Three equal planet gears share the last reduction of a mower's wheel drive, which makes 600,000 of them a year. Design one.

It runs between an 18-tooth sun and a 54-tooth ring gear, module 0.5, pressure angle 20°, with its centre 9 mm from their common axis. It turns freely on a fixed, hardened steel pin of 4.004 to 4.012 mm diameter. Measured from the carrier's face, the pin ends at 7.2 mm and a loose steel washer lies at 7.4.

At peak torque the pin takes 167 N, half from each mesh before friction. The gear turns on its pin at 165 rpm, in either direction, in synthetic grease. Nobody will open the gearbox to renew that grease.

The sun and ring leave room for 18 teeth. The free choices are width, fit and material.

The width is 7 mm, nearly all the pin offers, with 0.4 mm of end play up to the washer. Each mesh then puts 83 N / (7 × 0.5 × 0.31) = 77 MPa on the tooth root. Sintered steel carries that when hardened, and pressing makes teeth and bore in one stroke, which 600,000 pieces a year call for. Sizing after sintering trues both before hardening.

The shape is a plain toothed disc without hub or recess. It fills evenly in the die and can go on either way round. The bore is 4.1 mm, about 0.09 mm loose, which leaves room for grease. Pressure on the pin is 167 N / (4 × 7 mm) = 6 MPa. Between bore and tooth root 1.8 mm of metal remains. The teeth are thinned by 0.03 mm for backlash.

The model, in build123d:

```python
"""Steel planet."""

import math
from build123d import *

MODULE = 0.5
PRESSURE_ANGLE = 20
SUN_TEETH = PLANET_TEETH = 18
THIN_SUN = 0.05
THIN_STEEL = 0.03
STEEL_W = 7
STEEL_BORE = 4.1


def polar(radius, angle):
    return radius * math.cos(math.radians(angle)), radius * math.sin(math.radians(angle))


def gear(teeth, shift=0.0, thin=THIN_SUN, ring=False):
    """An involute outline with a tooth on +x and round roots; for a ring gear, the outline of its hollow."""
    alpha = math.radians(PRESSURE_ANGLE)
    pitch = MODULE * teeth / 2
    base, middle = pitch * math.cos(alpha), pitch + shift * MODULE
    thick = MODULE * (math.pi / 2 + 2 * shift * math.tan(alpha)) + (thin if ring else -thin)
    low, high = (middle - 0.8 * MODULE, middle + 1.2 * MODULE) if ring else (middle - 1.05 * MODULE, middle + MODULE)
    floor, crest = (low, middle + 1.38 * MODULE) if ring else (middle - 1.25 * MODULE, high)
    start = max(low, base)

    def half(radius):
        rolled = math.acos(min(base / radius, 1))
        return math.degrees(thick / (2 * pitch) + math.tan(alpha) - alpha - math.tan(rolled) + rolled)

    with BuildSketch() as outline:
        with BuildLine():
            for k in range(teeth):
                at, step = k * 360 / teeth, 360 / teeth
                for side in (-1, 1):
                    ThreePointArc(*[polar(r, at + side * half(r)) for r in (start, (start + high) / 2, high)])
                    if low < start:
                        Line(polar(low, at + side * half(low)), polar(start, at + side * half(low)))
                ThreePointArc(polar(high, at - half(high)), polar(crest, at), polar(high, at + half(high)))
                ThreePointArc(polar(low, at + half(low)), polar(floor, at + step / 2), polar(low, at + step - half(low)))
        make_face()
    return outline.sketch


outline = gear(PLANET_TEETH, thin=THIN_STEEL)
width = STEEL_W
bore = STEEL_BORE

with BuildPart() as wheel:
    extrude(outline, width, dir=(0, 0, 1))
    Hole(bore / 2)

result = wheel.part
```
